- Supports the thin end of a pivot pin in a robot's forearm, and clamps the pin's bearing.
- Datum: the bearing's side face. The forearm's lug is bored 50 mm and its outer face lies 48.9 mm from the datum; the sleeve must not stand out beyond it.
- The pin's 36 mm end reaches 38 mm past the datum and has an M12 thread in its tip.
- The bearing's inner ring has a 40 mm bore.
- It carries 28.5 kN across, reversing, from pin to lug.
- Clamping must not pull the forearm's two lugs together.
- Quantity: 300 a year.

The lugs must stay unstressed, so the sleeve slides in its bore: 49.96 mm outside in 50 mm. The screw then pulls it only against the bearing's ring, and the lug feels nothing along the pin.

Its 36 mm bore is 39 mm deep and the pin reaches 38 mm in. The 1 mm left over makes sure that the screw clamps the ring before the pin bottoms. The remaining 9.9 mm is a closed end with a 13.5 mm hole, on which the M12 screw's head bears.

The wall is 7 mm, which puts a ring of steel about 4 mm wide against the bearing's. It carries the cross load into the lug, so it is 42CrMo4 like a pin, turned and bored in two chuckings. At 48.9 mm long it ends flush with the lug.

The part in build123d (millimetres):

```python
"""Tail sleeve."""

import math
from collections import namedtuple
from build123d import *

LEAD_IN = 0.8
JIG_POINT = 118
LONG_BORE = 100
SLIP = 0.04
Metric = namedtuple("Metric", "pitch clear head key")
METRIC = {3: Metric(0.5, 3.4, 5.5, 2.5), 4: Metric(0.7, 4.5, 7, 3), 5: Metric(0.8, 5.5, 8.5, 4), 6: Metric(1, 6.6, 10, 5),
          8: Metric(1.25, 9, 13, 6), 10: Metric(1.5, 11, 16, 8), 12: Metric(1.75, 13.5, 18, 10), 16: Metric(2, 17.5, 24, 14),
          18: Metric(2.5, 20, 27, 14), 20: Metric(2.5, 22, 30, 17)}  # ISO 4762 and ISO 273
TAIL_BEARING = (40, 80, 30.2)
ROOT_FACES = (-199, -71)
TAIL_PIN_D = 50
TAIL_SPIGOT = 36
WAYS = {"+X": (1, 0, 0), "-X": (-1, 0, 0), "+Y": (0, 1, 0), "-Y": (0, -1, 0), "+Z": (0, 0, 1), "-Z": (0, 0, -1)}


def spun(*points):
    """A solid of revolution about z through points (radius, z)."""
    with BuildPart() as body:
        with BuildSketch(Plane.XZ):
            with BuildLine():
                Polyline(*points, close=True)
            make_face()
        revolve(axis=Axis.Z)
    return body.part


def pilot_hole(hole):
    """Diameter and full depth of the drill that goes before a tap or reamer."""
    if hole.kind == "tap":
        return hole.d - METRIC[hole.d].pitch, max(hole.depth + 2 * METRIC[hole.d].pitch, hole.reach)
    return (hole.d - 0.2, hole.depth + (0 if hole.point == JIG_POINT else 0.6)) if hole.kind == "ream" else (hole.d, hole.depth)


def machine(cuts):
    """Takes faces, seats and holes out of the part that is being built."""
    for c in cuts:
        r, floor = c.d / 2, -c.depth - c.through
        if c.kind == "face":
            section = [(0, c.depth + 1), (r, c.depth + 1), (r, 0), (0, 0)]
        elif c.kind == "seat":
            far_end = [(r, LEAD_IN - c.depth), (r + LEAD_IN, -c.depth), (r + LEAD_IN, floor)] if c.depth > LONG_BORE else [(r, floor)]
            section = [(0, 0), (r + LEAD_IN, 0), (r, -LEAD_IN), *far_end, (0, floor)]
        elif c.head:
            section = [(0, 0), (c.head[0] / 2, 0), (c.head[0] / 2, -c.head[1]), (r, -c.head[1]), (r, floor), (0, floor)]
        elif c.through or c.kind in ("bore", "groove"):
            section = [(0, 0), (r, 0), (r, floor), (0, floor)]
        else:
            d, depth = pilot_hole(c)
            point = d / 2 / math.tan(math.radians(c.point / 2))
            section = dict.fromkeys([(0, 0), (r, 0), (r, floor), (d / 2, floor), (d / 2, -depth), (0, -depth - point)])
        with Locations(*[Plane(p, z_dir=WAYS[c.side]) for p in c.points]):
            add(spun(*section), mode=Mode.SUBTRACT)


Turned = namedtuple("Turned", "outside inside fillets", defaults=((), ()))  # steps (diameter, length) from z = 0; fillets (diameter, radius)


def contour(steps, inside=False):
    """Points (radius, z) along turned steps, with a chamfer on each edge that stands out and each mouth."""
    out, points, z = -1 if inside else 1, [], 0
    for k, (d, length) in enumerate(steps):
        for at, along, other in ((z, 1, k - 1), (z + length, -1, k + 1)):
            rise = out * (d - steps[other][0]) / 2 if 0 <= other < len(steps) else math.inf
            if d and rise >= (math.inf if inside else 1):
                points += [(d / 2 - out * 0.5, at), (d / 2, at + along * 0.5)][::along]
            else:
                points.append((d / 2, at))
        z += length
    return points


def roots(shape):
    """Radius, z and fillet of each rounded corner in which a step leaves the thicker one before it."""
    diameters = [d for d, _ in shape.outside]
    return [(d / 2, sum(length for _, length in shape.outside[:diameters.index(d)]), radius) for d, radius in shape.fillets]


def turn(shape):
    """Revolves a turned piece."""
    outside = contour(shape.outside)
    inside = contour(shape.inside, True) or [(0, 0), (0, outside[-1][1])]
    add(spun(*outside, *inside[::-1]))
    for _, z, radius in roots(shape):
        fillet(edges().filter_by(GeomType.CIRCLE).filter_by_position(Axis.Z, z - 0.01, z + 0.01).sort_by(SortBy.RADIUS)[0], radius)


ROOT_SPAN = ROOT_FACES[1] - ROOT_FACES[0]
TAIL_SHOULDER = (ROOT_SPAN - TAIL_BEARING[2]) / 2
TAIL_SLEEVE = Turned([(TAIL_PIN_D - SLIP, TAIL_SHOULDER)], [(TAIL_SPIGOT, 39), (METRIC[12].clear, TAIL_SHOULDER - 39)])
shape = TAIL_SLEEVE
cuts = ()

with BuildPart() as piece:
    turn(shape)
    machine(cuts)

result = piece.part
```
